- Job: close a round hole in the underside of a microscope's hollow arm, against dust and stray light. It is seen from below.
- Hole: 18 mm across at the arm's inner floor, narrowing downward by 1 degree a side. Datum: the hole's centre at that floor.
- Outside surface at the hole: mostly a hollow curve of 28 mm radius about a crosswise line, 3.8 mm in front of the datum and 32.5 mm below it. In front of that line it is flat, 4.5 mm below the datum.
- Access: from above, inside the arm, before its cover goes on. There is 19 mm of height.
- Load: only its own weight and a wiping cloth with 70% ethanol.
- Quantity: 4,000 a year.

The plug carries nothing but has to follow a curved surface, which a moulding gives for free. ABS is enough.

It drops in from above. A 21 mm flange, 1.5 mm thick, rests on the arm's floor, so the plug can't fall through. The body starts at 17.9 mm and tapers by 1 degree, like the hole, which also frees it from the mould. Its lower face is cut to the 28 mm radius and so continues the arm's curve. But the arm is flat in front of the curve's centre line, and there a face cut to the radius throughout would stand proud, by 0.5 mm at the front edge. So that part of the face is flat, 4.5 mm below the arm's floor.

The inside is hollow from above, with side wall and lower skin both 1.5 mm. A solid plug would sink on the visible face as it cooled. The round body has no key, so it is turned until the curves agree and then bonded.

The model, in build123d:

```python
"""Arm plug. Its face follows the curve of the arm's underside.

The origin is the microscope's, with Z up and Y to the back: the brief's datum lies at (0, PLUG_Y, ARM_FLOOR), which is (0, 69, 263.5).
"""

from math import radians, tan
from build123d import *

HALF = 40.5
ARM_UNDER = 259
THROAT_Y, THROAT_R, PLUG_Y, PLUG_D = 65.2, 28, 69, 18
ARM_FLOOR = ARM_UNDER + 4.5
CUT = Mode.SUBTRACT
UP = (0, 0, 1)
DOWN = (0, 0, -1)


def slope(angle):
    return tan(radians(angle))


def facing(at, way):
    return Location(Plane(at, z_dir=way))


def disc(d, z0, z1, at=(0, 0), draft=0, mode=Mode.ADD, on=Location()):
    """A round boss or hole, d across at z0 and narrowing by the draft toward z1."""
    plane, h = Plane(on * facing((*at, z0), UP if z1 > z0 else DOWN)), abs(z1 - z0)
    add(Solid.make_cone(d / 2, d / 2 - h * slope(draft), h, plane) if draft else Solid.make_cylinder(d / 2, h, plane), mode=mode)


def cup(wall, top):
    with BuildPart() as body:
        disc(PLUG_D - 0.1 - 2 * wall, top, ARM_UNDER - 6, (0, PLUG_Y), 1)
        with BuildSketch(Plane.YZ):  # the arm's curve, and its flat in front of THROAT_Y
            SlotCenterPoint((THROAT_Y - 10, ARM_UNDER - THROAT_R), (THROAT_Y, ARM_UNDER - THROAT_R), 2 * (THROAT_R + wall))
        extrude(amount=HALF, both=True, mode=CUT)
    return body.part

with BuildPart() as plug:
    add(cup(0, ARM_FLOOR))
    disc(PLUG_D + 3, ARM_FLOOR, ARM_FLOOR + 1.5, (0, PLUG_Y), 1)
    add(cup(1.5, ARM_FLOOR + 1.5), mode=CUT)

result = plug.part
```
